The door of an outdoor control cabinet is to carry a sign with one line of large lettering, applied later. Positions are from the middle of the door's front, to the right and upward.

- The door is flat painted steel, 600 mm wide and 674 mm high. A window and another sign take up everything above +26 mm.
- No holes may be made in the door, which is sealed against rain.
- When the door is thrown open, a rubber buffer 22 mm across, at about (+55, -178), strikes the sign's face. The sign must take this and lie under the whole buffer.
- People brush past, so no sharp edges.
- Sun, rain and frost for decades.
- 200 a year.

The sign is a flat strip of aluminium, 345 x 56 mm, which holds one line of letters about 40 mm high. Aluminium 5052 doesn't rust at a scratch, and at 1.5 mm thick the plate is light enough to be held by glue alone, so the door stays whole.

I centre it at (-4, -190). It then reaches from -176.5 to +168.5 mm across and from -218 to -162 mm in height, so the 22 mm buffer, whose top is at -167 mm, lands on it with 5 mm of plate above. Centred 5 mm lower, the plate would end level with the buffer's top: the chamfer would lie under the buffer's rim, and a plate glued a little low would leave the rim hanging over. Backed by the door, the plate doesn't bend under the blow.

The corners have a 3 mm radius, and the front edge is broken by 0.5 mm all round. That spares hands and sleeves, and it lets the paint cover the edge. The back edge stays square, where it lies on the door.

It is laser cut, dressed and painted. At 200 a year a blanking tool would not pay.

CAD program (build123d, mm):

```python
"""Name plate. The origin is the middle of the plate's back, not of the door's front; x is to the right, y upward and z out from the door."""

from build123d import *

EDGE = 0.5  # chamfer of the front edge, which a hand meets
NAME_PLATE = (256, 538, 345, 56)  # place on the whole product (two numbers, not used here), width, height
DOOR_PLATE_T = 1.5
UP = (0, 0, 1)
CUT = Mode.SUBTRACT


def holes(d, points):
    """Round holes in the open sketch."""
    with Locations(*points):
        Circle(d / 2, mode=CUT)


def plate(length, width, thickness, radius=0, *drilled):
    """A plate or flat bar on z = 0; drilled: pairs of a diameter and its points."""
    with BuildPart() as part:
        with BuildSketch():
            if radius:
                RectangleRounded(length, width, radius)
            else:
                Rectangle(length, width)
            for d, points in drilled:
                holes(d, points)
        extrude(amount=thickness)
    return part.part


cut_plate = plate(*NAME_PLATE[2:], DOOR_PLATE_T, 3)
faces = [UP]

with BuildPart() as part:
    add(cut_plate)
    for way in faces:
        chamfer(part.faces().sort_by(Axis((0, 0, 0), way))[-1].outer_wire().edges(), EDGE)

result = part.part
```
